- A steel dust band, 13 x 0.2 mm, lies still along a cylinder while a carriage passes beneath it. This part carries the band over the carriage's aluminium yoke.
- Datum: floor of the yoke's channel, at its middle.
- Channel: 14.2 wide, 40 long, open at both ends. The metal under its floor is 1.8 thick, and the barrel lies 3.3 below the floor.
- Band's underside: 1.2 above the floor in the middle. It starts down 19.2 mm from the middle, in a bend of 70 mm radius, and falls 4.5 mm in the next 38.6, at 9.5° where it is steepest.
- Sliding at up to 2 m/s, both ways, dry, with some paper dust.
- Load: only the band's spring and the pull of its magnets.
- It has to go on by hand once the yoke is in the barrel. 1,500 a year.

Steel running dry on aluminium would wear through the anodising, so the band gets an acetal slide. Loads are small, and 1.2 mm of thickness fills the height given.

It is 13.8 mm wide, 0.2 mm clear of the channel on each side and wider than the band. The band drags it both ways, so a hook at each end, 1.5 mm deep and 1.5 thick, drops over the yoke with 0.2 mm play. The hooks end 1.8 mm above the barrel. No screw is needed, and the piece drops in from above.

Towards the ends the top falls to 0.6 mm with a 5 mm radius. That is steeper than the band's own slope, so the band never rides on an edge. The profile is the same across the width, which makes a simple injection mould.

The model, in CadQuery:

```python
"""Band saddle. Lies in the yoke's channel under the outer band, hooked over both ends."""

import cadquery as cq

YOKE_L = 40
CHANNEL_W = 14.2
SADDLE_T, SADDLE_HOOK, SADDLE_PLAY = 1.2, 1.5, 0.2
SADDLE_W = CHANNEL_W - 2 * SADDLE_PLAY


def both_sides(side):
    """The corners of a symmetric outline, from those of its right side."""
    return side + [(-u, v) for u, v in reversed(side)]


HOOK_FROM = YOKE_L / 2 + SADDLE_PLAY
HOOK_TO = HOOK_FROM + SADDLE_HOOK
HOOK = [(HOOK_FROM, 0), (HOOK_FROM, -SADDLE_HOOK), (HOOK_TO, -SADDLE_HOOK)]  # (y, z): round an end of the yoke

side = [*HOOK, (HOOK_TO, SADDLE_T / 2), (HOOK_FROM - 1, SADDLE_T)]
saddle = (
    cq.Workplane("YZ")
    .polyline(both_sides(side))
    .close()
    .extrude(SADDLE_W / 2, both=True)
    .faces(">Z")
    .edges("|X")
    .fillet(5)
)

result = saddle
```
